A drone of 5.1 kg lands on two skids, and their four ends need feet that grip the ground, soften the blow and close the tube. Each skid is a 10 mm laminate tube whose axis must stand 10 mm above the ground; the foot goes on the tube's end and should come off by hand when worn. Landings reach 3 g, about 38 N on each foot, with up to 30 N sideways, on grass, gravel or concrete in sun and cold. Please plan for 2,000 a year.

The foot is a rubber cap that holds by its own stretch. EPDM stands sunlight, ozone and cold, and a cap with one deep hole moulds in two halves with a core pin.

The outside is 20 mm, which puts the tube's axis 10 mm up with 5 mm of rubber under it. The bore is 9.7 mm, 0.3 mm under the tube's size, so it grips without glue. It is 19 mm deep, nearly two tube diameters, to resist being rolled off by the side force. Its mouth widens to 11 mm to start on the tube.

The closed end is 4 mm thick, so that the tube's sawn edge doesn't punch through. The first 10 mm is only 17 mm across; the foot stands on the full bands behind it, directly under the tube. A shallow groove runs between these bands.

The model, in CadQuery:

```python
"""Buffer."""

import cadquery as cq

ROD_D = 10
DIMPLE = 1.2
SKID_Z = 10
BUFFER_L = 23
BUFFER_SEAT = 19


def turned(profile):
    """Revolves a profile of (diameter, place along the axis)."""
    points = [(d / 2, z) for d, z in profile]
    return cq.Workplane("XZ").polyline(points).close().revolve(360, (0, 0), (0, 1))


d, cap = 2 * SKID_Z, 17
result = turned([
    (0, DIMPLE / 2), (2 * DIMPLE, 0), (cap - 2, 0), (cap, 1), (cap, 10),
    (d - 1, 10), (d, 10.5), (d, 18), (d - 1.2, 18.5), (d - 1.2, 19.5), (d, 20),
    (d, BUFFER_L - 1), (d - 2, BUFFER_L),
    (ROD_D + 1, BUFFER_L), (ROD_D - 0.3, BUFFER_L - 0.6),
    (ROD_D - 0.3, BUFFER_L - BUFFER_SEAT), (0, BUFFER_L - BUFFER_SEAT),
])
```
